The tool arm's wrist turns a pair of jaws, and a rod through its middle opens and shuts them. I need the piece that is both wrist spindle and jaw mount.

Zero is the forearm's front face; minus is inside:
- seal for a 15 mm shaft: 0 to -4 mm
- two 15 mm bushes: -5 to -15 and -17 to -27 mm
- pressed gear, 14 mm bore, 10 mm wide, ending at -38 mm, where a thrust bearing meets the spindle's end
- 10 mm sealed rod on the axis, its 20 mm head from +12 to +34 mm, moving 2.7 mm in and 3.5 mm out
- two 8 mm thick jaws on 5 mm pins, 17 mm either side of the axis at +28 mm
- a 4 x 3 mm magnet facing the forearm, 20.5 mm off the axis, 35° clockwise from a jaw pin as seen from the jaws

The rod pulls up to 1,000 N. A sideways pull of 110 N can act at the jaw tips, at +118 mm. Sea water, down to 300 m; 20 a year.

Making spindle and fork in one piece of 316 avoids a joint where the bending is greatest. It is turned first; then the fork is milled and the pin holes reamed, and the seal and bush track is ground.

The sideways pull bends the spindle at the front bush with 110 × 123 mm = 13.5 N m. A 15 mm shaft with a 10 mm bore sees about 51 MPa. The bore guides and seals the rod. Its end face passes the 1,000 N grip reaction to the thrust bearing at about 16 MPa. At 300 m the sea's 3 MPa on the spindle's 98 mm² ring adds about 300 N, which makes about 21 MPa.

Outside the forearm the piece widens to 48 mm, with 0.5 mm running clearance. A 20.4 mm counterbore takes the rod's head and still leaves 2.3 mm at its innermost position. From +15 mm the head is milled to a 24 mm wide fork with an 8.4 mm slot. That leaves two cheeks of 7.8 mm for the jaw pins, each jaw's 500 N pressing them with about 6.5 MPa. A small pocket at the back holds the magnet.

CAD program (build123d, mm):

```python
"""Hand. Wrist spindle and jaw fork in one. The forearm's front face, the brief's zero, lies at z = 118."""

from build123d import *

X, Y, Z = Vector(1, 0, 0), Vector(0, 1, 0), Vector(0, 0, 1)
UP, DOWN = (Align.CENTER, Align.CENTER, Align.MIN), (Align.CENTER, Align.CENTER, Align.MAX)
slip = 0.05
seal_lead = 0.8
motor_plate_z = 60
motor_plate_t = 7
forearm_end = 118
gear_w = 10
spindle_d = 15
spindle_seat = 14
screw_bearing = (10, 18, 5.5)
screw_collar = 2
plate_seat = motor_plate_z + motor_plate_t
spindle_z = plate_seat + 2 * screw_bearing[2] + screw_collar
hand_z = forearm_end + 0.5
index_r = 20.5
index_angle = -35
magnet_size = (4, 3)
hand_d, hand_w, hand_end, hand_slot_z, rod_d, rod_head_d = 48, 24, 155, 133, 10, 20
rod_head_z = 130
jaw_t = 8
jaw_play = 0.4
jaw_pivot_x = 17
jaw_pivot_z = 146


def at(origin, z=Z, x=None):
    """The place whose z and x axes point these ways."""
    return Plane(origin, x_dir=x, z_dir=z).location


def section(*steps):
    """Half section of a round piece from (diameter, z) corners; a third number chamfers that corner."""
    spots, points = [Vector(s[0] / 2, s[1]) for s in steps], []
    for k, (step, spot) in enumerate(zip(steps, spots)):
        beside = (spots[k - 1], spots[(k + 1) % len(spots)])
        points += [spot + (other - spot).normalized() * step[2] for other in beside] if len(step) > 2 else [spot]
    with BuildSketch(Plane.XZ) as sketch:
        Polygon(*points, align=None)
    return sketch.sketch


def drilled(places, d, depth):
    """Plain holes down each place's z axis."""
    with Locations(*places):
        Cylinder(d / 2, depth, align=DOWN, mode=Mode.SUBTRACT)


def cross_drilled(places, d, length):
    """Holes that run both ways along each place's z axis."""
    with Locations(*places):
        Cylinder(d / 2, length, mode=Mode.SUBTRACT)


index_spot = Rot(0, 0, index_angle) * Pos(index_r, 0)
jaw_pivots = [at((side * jaw_pivot_x, 0, jaw_pivot_z), -side * Y, side * X) for side in (1, -1)]


def hand_blank():
    """A 15 degree cone leads the spindle through the seal."""
    seat, journal, shoulder = spindle_seat + 0.04, spindle_d - slip, spindle_z + gear_w
    return round_part((rod_d, spindle_z), (seat, spindle_z, 0.3), (seat, shoulder), (journal, shoulder + 1.7), (journal, hand_z), (hand_d, hand_z, 1), (hand_d, hand_end, 1),
                      (rod_head_d + 0.4, hand_end), (rod_head_d + 0.4, rod_head_z - 5), (rod_d, rod_head_z - 5, seal_lead))


def round_part(*steps):
    with BuildPart() as part:
        revolve(section(*steps), Axis.Z)
    return part.part


with BuildPart() as part:
    add(hand_blank())
    with Locations((0, 0, hand_slot_z)):
        Box(2 * hand_d, jaw_t + jaw_play, hand_d, align=UP, mode=Mode.SUBTRACT)
        with GridLocations(0, hand_w + hand_d, 1, 2):
            Box(2 * hand_d, hand_d, hand_d, align=UP, mode=Mode.SUBTRACT)
    cross_drilled(jaw_pivots, 5, hand_d)
    drilled([index_spot * at((0, 0, hand_z), -Z)], magnet_size[0] + 0.1, magnet_size[1] + 0.5)

result = part.part
```
